A drone's tubular arm is gripped at its root between two horizontal decks. This part is the upper half of that grip. Datum: the tube's axis at a vertical M3 x 35 screw, x outboard.

Requirements:

- The tube is 24 mm outside and 21 mm inside, rises 4 degrees outboard, and ends 14.8 mm inboard of the screw.
- Two 3.5 mm leads and one of 1.6 mm leave its cut end and must not chafe there.
- The upper deck's underside is at z = 17.6 and its edge at x = 17. Its screws press the part down.
- Upright 5 mm posts stand at x = -12.5 and 13, y = ±15.5.
- The lower half mirrors the grip; the two start 0.8 mm apart across the tube's axis and close as they are tightened.
- The M3 screw has a 0.5 mm washer, 7 mm across, and a 1.65 mm head, which must stay below the deck.
- The rotor lifts with 50 N at right angles to the tube, 207 mm along it from the screw.
- Outdoors, dry; 8,000 a year.

The lift puts 50 x 0.207 = 10 N m into the grip. Over about 38 mm of tube that becomes a couple of roughly 400 N, or about 1 MPa of mean pressure on the seat. Glass-filled nylon carries this, and 8,000 a year repay a mould.

The half-round seat opens downward. Pockets are cored from the deck's side and leave about 2.2 mm over the tube, so a straight pull makes the part without slides. A nose reaches 23 mm outboard, past the deck's edge, to lengthen the seat.

At the inboard end the seat narrows to a 19 mm lip. It stops the tube and covers its 21 mm cut edge, so the leads touch moulded plastic. The lip's face is conical, so over most of its arc it still releases with the tube's axis tilted. Low on each flank, up to 3 mm above that axis, the cone doesn't help, and the 4 degrees would leave an undercut of about 0.08 mm. The face is therefore cut back inboard there, by up to 0.15 mm at the parting, so that it leans 1 degree the way of the pull. The cut ends in a step of under 0.04 mm, which faces down and releases too.

The post holes are 5.6 mm at the deck, which lets the clamp slide down as it is tightened. A boss with its top at z = 14.7 mm seats the washer and leaves the screw's head 0.75 mm below the deck.

The model, in CadQuery:

```python
"""Upper clamp."""

import math
import cadquery as cq

DRAFT = 1
PIN_DRAFT = 0.6
M3_CLEAR = 3.2
POST_L = 34
TAKE_UP = 1.2
DECK_GAP = POST_L + TAKE_UP
DECK_REACH = 84
DIAGONAL, DIHEDRAL = 540, 4
ROOT_R = 67  # the tube's axis crosses the body's middle plane here, at the root screw
TUBE_D = 24
TUBE_L = 173
POST_X, POST_Y, POST_D = (-12.5, 13), 15.5, 5
CLAMP_X, CLAMP_W, CLAMP_WALL, CLAMP_SLIT = 17.5, 40, 2.2, 0.8
CLAMP_NOSE_X, CLAMP_NOSE_R = 23, 13.5
CLAMP_LIP_D = 19
CLAMP_BOSS_D = 8
CLAMP_BOSS_Z = 14.7
MOUNT_H = 9
TUBE_END = -48.5
PROP_SEAT = 37
SIN, COS = math.sin(math.radians(DIHEDRAL)), math.cos(math.radians(DIHEDRAL))
MOTOR_X = (DIAGONAL / 2 - ROOT_R + (MOUNT_H + PROP_SEAT) * SIN) / COS
TUBE_START = MOTOR_X + TUBE_END - TUBE_L
POSTS = [(x, side * POST_Y) for x in POST_X for side in (-1, 1)]


def tan(degrees):
    return math.tan(math.radians(degrees))


def both_sides(half):
    """An anticlockwise outline from its +y half, which is listed with x rising."""
    return [(x, -y) for x, y in half] + half[::-1]


def outline(points, z, radius=0, inset=0):
    wire = cq.Wire.makePolygon([cq.Vector(x, y, z) for x, y in points], close=True)
    if inset:
        wire = wire.offset2D(-inset, "intersection")[0]
    if radius:
        wire = wire.fillet2D(radius, wire.Vertices())
    return wire


def drafted(points, start, end, radius=0):
    """A prism that has this outline at the height start and narrows toward the height end."""
    near = outline(points, start, radius)
    far = outline(points, end, radius, abs(end - start) * tan(DRAFT))
    return cq.Workplane(obj=cq.Solid.makeLoft([near, far], True))


def pin(at, diameter, start, end):
    """A round boss or cored hole that has this diameter at the height start and narrows toward the height end."""
    length = abs(end - start)
    return cq.Workplane(obj=cq.Solid.makeCone(
        diameter / 2, diameter / 2 - length * tan(PIN_DRAFT), length,
        cq.Vector(*at, start), cq.Vector(0, 0, end - start)))


def along_tube(body):
    return body.rotate((0, 0, 0), (0, 1, 0), -DIHEDRAL)


def tube(radius):
    return along_tube(cq.Workplane("YZ").circle(radius).extrude(2 * CLAMP_X, both=True))


def beyond(origin, normal):
    """A block that covers all of the clamp on the normal's side of a plane."""
    return cq.Workplane(cq.Plane(origin=origin, normal=normal)).rect(200, 200).extrude(100)


def clamp_saddle():
    """The tube's seat, and the lip that stops its end and guards the leads."""
    reach = 3 * CLAMP_X
    return along_tube(
        cq.Workplane("XY")
        .polyline([(-reach, 0), (-reach, CLAMP_LIP_D / 2), (TUBE_START - 0.7, CLAMP_LIP_D / 2),
                   (TUBE_START, TUBE_D / 2), (reach, TUBE_D / 2), (reach, 0)])
        .close()
        .revolve(360, (0, 0, 0), (1, 0, 0))
    )


def lip_relief():
    """Cuts the lip's face back low on each flank, where the tube's tilt would leave an undercut."""
    wedge = drafted(both_sides([(TUBE_START - 1.5, 7), (TUBE_START + 0.9, 16)]), -2, 2.8)
    return wedge.intersect(tube(TUBE_D / 2))


def nose_pockets(side):
    """Cored from the saddle, at each side of the tube."""
    near, far, floor = CLAMP_X - 0.5, CLAMP_X + CLAMP_WALL, 0.7 + side * TUBE_D / 2
    return [drafted([(near, y * TUBE_D / 4), (far, y * TUBE_D / 4), (far, y * CLAMP_NOSE_R), (near, y * CLAMP_NOSE_R)], -side * 2, floor, radius=0.8) for y in (-1, 1)]


side = 1

deck, half = side * DECK_GAP / 2, CLAMP_W / 2
plan = both_sides([(-CLAMP_X, half), (CLAMP_X, half), (CLAMP_NOSE_X, CLAMP_NOSE_R)])
nose_z = CLAMP_NOSE_X * tan(DIHEDRAL) + side * CLAMP_NOSE_R
inner, bay = half - CLAMP_WALL, (POST_X[0] + POST_D - 0.3, POST_X[1] - POST_D + 0.3)
channel = POST_Y - POST_D + 0.3
cross = both_sides([(-CLAMP_X + CLAMP_WALL + 0.5, channel), (bay[0], channel), (bay[0], inner), (bay[1], inner), (bay[1], channel), (CLAMP_X - CLAMP_WALL - 0.5, channel)])
block, room = drafted(plan, -side * 2, deck, radius=3), drafted(cross, deck, 0, radius=1.2)

# cored out from the deck's side
pocket = (
    room
    .cut(tube(TUBE_D / 2 + CLAMP_WALL))
    .cut(along_tube(cq.Workplane("XY").box(4 * CLAMP_X, CLAMP_W, CLAMP_SLIT + 2 * CLAMP_WALL + 1)))
    .cut(pin((0, 0), CLAMP_BOSS_D, 0, side * CLAMP_BOSS_Z))
)

parting = cq.Vector(-SIN, 0, COS) * side
brow, tip = cq.Vector(DECK_REACH - ROOT_R, 0, deck), cq.Vector(CLAMP_NOSE_X, 0, nose_z)
clamp = (
    block
    .cut(beyond(parting * (CLAMP_SLIT / 2), parting * -1))
    .cut(beyond(brow, (tip - brow).cross(cq.Vector(0, side, 0))))
)
for y in (-1, 1):
    corner = cq.Vector(CLAMP_X - 0.5, y * half, deck)
    normal = cq.Vector((half + abs(deck) - math.sqrt(2) * CLAMP_NOSE_R) / (CLAMP_NOSE_X - corner.x), y, side)
    clamp = clamp.cut(beyond(corner + cq.Vector(0.8, 0, 0), normal))

clamp = clamp.cut(clamp_saddle())
for nose_pocket in nose_pockets(side):
    clamp = clamp.cut(nose_pocket)
clamp = clamp.cut(lip_relief()).cut(pocket)
for at in POSTS:
    clamp = clamp.cut(pin(at, POST_D + 0.6, deck, -side * 2))
clamp = clamp.cut(pin((0, 0), M3_CLEAR + 0.1, deck, side * 9))

result = clamp
```
